At the end of each drone arm one piece must carry the motor's controller case on top and a rubber spray stem below. Datum: rotor axis where it crosses the arm's axis; x outward, z up, mm.

1. Arm: plain tube, 40 outside, ending at x 49, with a 22 cable hole on top at x -22 and a 4.2 hole in its side at x -8. A lamp with a 44 rim is sealed into its end.
2. Case: flat underside at z 24, M4 threads at (±34, ±28).
3. Stem: 19 plug, 14 long, hanging at x -8 with its shoulder at z -51; an M3 cross hole at z -44.5.
4. Loads: 216 N upward and 9 N·m about the rotor axis.
5. It must come off the arm for repair and go back upright.
6. Rain, spray chemicals, vibration.
7. 4,000 a year.

Four thousand a year of a shape with a sleeve, ears and a hanging cup is work for die casting, so it is A380 with 2° of draft, milled where it fits its neighbours.

The sleeve is 94 mm long and 45 mm outside on a 40 mm bore. A 2 mm slit along the underside lets three M4 screws pinch it on the tube, and a fourth M4 screw enters the tube's side hole to keep it upright. The lamp's 44 mm rim won't pass the bore, so for a repair the lamp must be cut from its sealant before the mount slides off.

Two wider bands at x ±34 rise to the case and end in 4 mm ears. They stand evenly about the rotor axis, so each of the four case screws takes 216/4 = 54 N. Six ribs run round the sleeve between them.

Below, a tapered keel leads to the stem's cup. The same slit divides the cup, so an M3 screw through stem and cup closes it on the rubber. Powder coat keeps the chemicals off.

CAD program (build123d, mm):

```python
"""Motor mount."""

from math import radians, tan
from build123d import *

CLEAR = {3: 3.4, 4: 4.5, 5: 5.5, 6: 6.6, 8: 9}  # ISO 273 medium
ARM_D = 40
ARM_END = 49
LEAD_X = -22
LEAD_HOLE = 22
MOUNT_D, MOUNT_FROM, SADDLE_Z, SADDLE_W, SADDLE_T = 45, -45, 24, 66, 4
STRAP_X, STRAP_W, STRAP_D, STRAP_RIB_D, STRAP_GROOVE = 34, 18, 47, 52, 9  # the two clamp bands, each with a rib along both edges
MOUNT_RIBS, MOUNT_RIB_D, MOUNT_RIB_W = range(-15, 21, 7), 50, (2.4, 3.6)  # widths at crest and root
KEEL, KEEL_W, GUSSET = [(-42, -25), (-21, -49), (5, -49), (14, -36)], 10.5, (21, -39, 2)  # gusset: reach, foot, thickness
PINCH_X, PINCH_Y, PINCH_Z, PINCH_LUG = (-34, 17, 43), 8, -29.5, (10, 13)
STEM_X, STEM_Z, STEM_CUP, STEM_SCREW_Y, STEM_SCREW_Z = -8, -51, (25, 29), 13.2, -44.5  # the cup's size at its mouth and at the sleeve
SLIT, KEEL_GAP, STRAP_POCKET, LEAD_BOSS, CLOCK_Y, CLOCK_BOSS, SPOT_D, SKIM = 2, 5.5, (10, 42, 12), 27, 25, 10.5, 8, 0.4
DRAFT = 1
CASE_SCREWS = [(x, y) for x in (STRAP_X, -STRAP_X, -76) for y in (28, -28)]
DIE_DRAFT = 2
STEM_D = 19
UP = (0, 0, 1)
DOWN = (0, 0, -1)
SIDES = (1, -1)


def facing(at, way):
    return Plane(origin=at, z_dir=way).location


def turned(*profile):
    """A solid of revolution about z, from (radius, z) corners."""
    with BuildPart() as part:
        with BuildSketch(Plane.XZ):
            add(outline(profile))
        revolve(axis=Axis.Z)
    return part.part


def ring(bore, outside, height, z=0):
    return turned((bore / 2, z), (outside / 2, z), (outside / 2, z + height), (bore / 2, z + height))


def bores(holes):
    """What drills and taps take away. A hole is (mouth, direction, diameter, depth), and the thread's depth if it is tapped."""
    cuts = []
    for at, along, d, depth, *thread in holes:
        core = {3: 2.5, 4: 3.3, 5: 4.2, 6: 5}[d] if thread else d
        wall = [(d / 2, 0), (d / 2, thread[0]), (core / 2, thread[0])] if thread else [(d / 2, 0)]
        cuts.append(facing(at, along) * turned((0, 0), *wall, (core / 2, depth - 0.3 * core), (0, depth)))
    return cuts


def outline(corners, radius=0):
    """A sketch through corners (x, y), or (x, y, radius) where one has a radius of its own."""
    with BuildSketch() as sketch:
        with BuildLine():
            Polyline(*[c[:2] for c in corners], close=True)
        make_face()
        for x, y, *own in corners:
            if r := own[0] if own else radius:
                fillet(sketch.vertices().sort_by_distance((x, y, 0))[0], r)
    return sketch.sketch


MOUNT_SEATS = [*((x, PINCH_Y, PINCH_Z) for x in PINCH_X), (STEM_X, STEM_SCREW_Y, STEM_SCREW_Z), (STEM_X, CLOCK_Y, 0)]
MOUNT_HOLES = ([((x, y, SADDLE_Z), DOWN, CLEAR[4], 1.5 * SADDLE_T) for x, y in CASE_SCREWS[:4]] + [((LEAD_X, 0, SADDLE_Z), DOWN, LEAD_HOLE, 18), (MOUNT_SEATS[-1], (0, -1, 0), 4, 13, 9)]
               + [hole for (x, y, z), d in zip(MOUNT_SEATS, (4, 4, 4, 3)) for hole in (((x, y, z), (0, -1, 0), CLEAR[d], y + SLIT / 2), ((x, -y - 2, z), (0, 1, 0), d, y + 6, y + 3))])


def mount_sleeve(top):
    crest, root = MOUNT_RIB_W
    r, high = MOUNT_D / 2, MOUNT_RIB_D / 2
    ribs = [corner for x in MOUNT_RIBS for corner in ((r, x - root / 2, 0.8), (high, x - crest / 2, 0.6), (high, x + crest / 2, 0.6), (r, x + root / 2, 0.8))]
    with BuildPart() as sleeve:
        add(turned((0, MOUNT_FROM), (r, MOUNT_FROM), *ribs, (r, ARM_END), (0, ARM_END)), rotation=(0, 90, 0))
        split(bisect_by=Plane.XY.offset(top), keep=Keep.BOTTOM)
    return sleeve.part


def strap_flanks():
    """A clamp band's width: it has draft upward and downward from the arm's axis."""
    lean = SADDLE_W * tan(radians(DIE_DRAFT + DRAFT))
    with BuildPart() as flanks:
        with BuildSketch(Plane.XZ):
            add(outline([(way * (STRAP_W / 2 - abs(k) * lean), way * k * SADDLE_W) for way in SIDES for k in (-1, 0, 1)]))
        extrude(amount=SADDLE_W, both=True)
    return flanks.part


def mount_strap(top):
    """A clamp band: a U round the arm with a rib along both edges, and an ear on each side for the controller's case."""
    def horseshoe(d):
        spread = tan(radians(DIE_DRAFT))
        with BuildSketch(Plane.YZ) as section:
            with BuildLine():
                bow = CenterArc((0, 0), d / 2, 180 + DIE_DRAFT, 180 - 2 * DIE_DRAFT)
                wide = (bow @ 1).X + (top - (bow @ 1).Y) * spread
                Polyline(bow @ 1, (wide, top), (-wide, top), bow @ 0)
            make_face()
        return section.sketch

    seat, (long, wide, deep) = SADDLE_Z - SADDLE_T, STRAP_POCKET
    with BuildPart() as strap:
        extrude(horseshoe(STRAP_RIB_D), amount=STRAP_W, both=True)
        with BuildSketch(Plane.XY.offset(seat)):
            Rectangle(STRAP_GROOVE, SADDLE_W)
        extrude(amount=-STRAP_RIB_D, taper=-DRAFT, mode=Mode.SUBTRACT)
        extrude(horseshoe(STRAP_D), amount=STRAP_W, both=True)
        with BuildSketch(Plane.XY.offset(top)):
            Rectangle(2 * STRAP_W, SADDLE_W)
        extrude(amount=seat - top, taper=DIE_DRAFT)
        add(strap_flanks(), mode=Mode.INTERSECT)
        with BuildSketch(Plane.XY.offset(top)):
            RectangleRounded(long, wide, 2)
        extrude(amount=SADDLE_Z - deep - top, taper=DIE_DRAFT + DRAFT, mode=Mode.SUBTRACT)
    return strap.part


def hanging(plane, corners, thickness):
    """A web under the mount's sleeve, so thick at its foot and thicker by its draft above."""
    foot = min(z for _, z, *_ in corners)
    with BuildPart() as web:
        with BuildSketch(Plane.XY.offset(foot - 1)):
            Rectangle(*((thickness, 2 * SADDLE_W) if plane == Plane.YZ else (2 * SADDLE_W, thickness)))
        extrude(amount=-foot, taper=-DIE_DRAFT)
        with BuildSketch(plane):
            add(outline(corners))
        extrude(amount=SADDLE_W, both=True, mode=Mode.INTERSECT)
    return web.part


def mount_body(top=SADDLE_Z):
    """The casting without its bore: a ribbed sleeve with two clamp bands, three pinch lugs, and a tapered bracket that ends in the stem's cup."""
    (wide, high), (reach, foot, thick), (mouth, root), within, lean = PINCH_LUG, GUSSET, STEM_CUP, -ARM_D / 4, 1
    lug = lambda x, z: [(x - wide / 2 - lean, within), (x - wide / 2, z, 4), (x + wide / 2, z, 4), (x + wide / 2 + lean, within)]
    with BuildPart() as mount:
        add(mount_sleeve(top))
        with GridLocations(2 * STRAP_X, 0, 2, 1):
            add(mount_strap(top))
        with Locations((LEAD_X, 0, top)):
            add(post(LEAD_BOSS, -top / 2, DIE_DRAFT))
        add(hanging(Plane.XZ, [(KEEL[0][0] - lean / 2, within), *KEEL, (KEEL[-1][0] + lean, within)], KEEL_W))
        add([hanging(Plane.XZ, lug(x, PINCH_Z - high / 2), 2 * (PINCH_Y + SKIM)) for x in PINCH_X])
        with Locations((STEM_X, 0)):
            add(turned((0, STEM_Z), (mouth / 2, STEM_Z, 1), (root / 2, within), (0, within)))
            add(hanging(Plane.YZ, [(-reach - lean, within / 2), (-reach, KEEL[0][1]), (-mouth / 2, foot), (mouth / 2, foot), (reach, KEEL[0][1]), (reach + lean, within / 2)], thick))
            add(hanging(Plane.XZ, lug(0, STEM_Z + 1), 2 * (STEM_SCREW_Y + SKIM)))
            add(ring(0, CLOCK_BOSS, CLOCK_Y + 1), rotation=(-90, 0, 0))
        for way in SIDES:  # draft on the boss's face
            with Locations(Pos(STEM_X, CLOCK_Y + 2 * SKIM) * Rot(way * DIE_DRAFT, 0, 0)):
                Box(STRAP_W, STRAP_W, STRAP_W, align=(Align.CENTER, Align.MIN, Align.CENTER), mode=Mode.SUBTRACT)
        with Locations((STEM_X, 0, STEM_Z)):
            add(post(STEM_D, -STEM_Z - MOUNT_D / 2, -DIE_DRAFT), mode=Mode.SUBTRACT)
        with BuildSketch(Plane.XY.offset(STEM_Z)):  # the gap between the two cheeks
            Rectangle(3 * ARM_END, KEEL_GAP)
        extrude(amount=SKIM - STEM_Z - MOUNT_D / 2, taper=DIE_DRAFT, mode=Mode.SUBTRACT)
    return mount.part


def post(d, height, draft=DRAFT):
    """A boss or a core pin that is d across at z = 0 and widens by its draft toward z = height."""
    return turned((0, 0), (d / 2, 0), (d / 2 + abs(height) * tan(radians(draft)), height), (0, height))


def rod(d, length, at=(0, 0, 0), way=UP, bore=0):
    return facing(at, way) * ring(bore, d, length)


with BuildPart() as mount:
    add(mount_body())
    Cylinder(ARM_D / 2, 3 * ARM_END, rotation=(0, 90, 0), mode=Mode.SUBTRACT)
    with Locations((0, 0, STEM_Z)):
        Box(3 * ARM_END, SLIT, -2 * STEM_Z, mode=Mode.SUBTRACT)
    add([rod(SPOT_D, SADDLE_Z, seat, (0, 1, 0)) for seat in MOUNT_SEATS], mode=Mode.SUBTRACT)
    for hole in bores(MOUNT_HOLES):
        add(hole, mode=Mode.SUBTRACT)

result = mount.part
```
